At the wearer's elbow, two flat metal bars of an arm brace turn on a 6 mm pivot. Design the piece between them on one side, which spaces the bars and limits their motion. Heights count along the pivot from the forearm bar's inner face. That bar is 16 mm wide, lies from 0 to 3.04 mm and ends in a half-round about the pivot. The upper-arm bar, equally wide and with the same round end, lies from 8.66 to 11.7 mm on a washer 12 mm across and 1.6 mm thick. It must turn from straight to 110° and no further, anticlockwise as seen from outside with the forearm bar pointing left. If the wearer relaxes, about 3.5 N m rests on the stop. A round pad 42 mm across is stuck to the inner face. Sweat and daily movement are normal. Two a year.

The piece has to turn with one bar and stop the other. A slot 16.3 mm wide and 3.04 mm deep takes the forearm bar's round end and keys the disc to it. Above a 4.0 mm web, a pocket 4.64 mm deep holds the washer and the upper-arm bar. The pocket's two straight flanks lie 8 mm off the bar's centre line at 0° and at 110°, so the bar's whole edge meets a flank and not a corner.

The disc is 42 mm across, like the pad. At straight, suppose only the outer 8 mm of the flank bears, about 15 mm from the pivot: 3.5/0.015 = 233 N over 8 × 3.04 mm is 9.6 MPa, well within PA12.

Powder printing gives the slot and the angled pocket on opposite faces in one piece, without supports. Nylon also takes the bar's knocks at the stops; between them the bar turns on the washer, 1.6 mm clear of the web. The 6.3 mm bore runs free on the pivot, and the outer rim has a 1 mm chamfer against snagging.

The part in build123d (millimetres):

```python
"""Near hinge disc. Keyed on the forearm stay; its outer lugs stop the upper stay at straight and fully bent."""

import math
from build123d import *

PLAY = 0.3  # in the slot's width, in the bore, and of the bars along the pivot
PIVOT_WASHER = (6.4, 12, 1.6)
ELBOW_BEND = 110
PLATFORM_Y = 50
STAY_T, STAY_W = 3.04, 16
PIVOT_D = 6
PIVOT_L = 12
UPPER_CUFF_Y = PLATFORM_Y + PIVOT_L - PLAY - STAY_T
DISC_D, DISC_WEB, DISC_HOLE = 42, UPPER_CUFF_Y - PLATFORM_Y - STAY_T - PIVOT_WASHER[2], PIVOT_D + PLAY
LOW = (Align.CENTER, Align.CENTER, Align.MIN)


def polar(start, angle, along, across=0):
    a = math.radians(angle)
    return (start[0] + along * math.cos(a) - across * math.sin(a), start[1] + along * math.sin(a) + across * math.cos(a))


outer = STAY_T + DISC_WEB
with BuildPart() as disc:
    Cylinder(DISC_D / 2, outer + PIVOT_WASHER[2] + STAY_T, align=LOW)
    chamfer(disc.edges().sort_by(Axis.Z)[-1], 1)
    with BuildSketch():
        SlotCenterPoint((-DISC_D / 2, 0), (0, 0), STAY_W + PLAY)
    extrude(amount=STAY_T, mode=Mode.SUBTRACT)
    with BuildSketch(Plane.XY.offset(outer)):
        Circle(STAY_W / 2 + 0.5)
        Polygon((0, 0), (0, -STAY_W / 2), (DISC_D, -STAY_W / 2), polar((0, 0), ELBOW_BEND / 2, 1.5 * DISC_D),
                polar((0, 0), ELBOW_BEND, DISC_D, STAY_W / 2), polar((0, 0), ELBOW_BEND, 0, STAY_W / 2), align=None)
    extrude(amount=DISC_D, mode=Mode.SUBTRACT)
    Hole(DISC_HOLE / 2)

result = disc.part
```
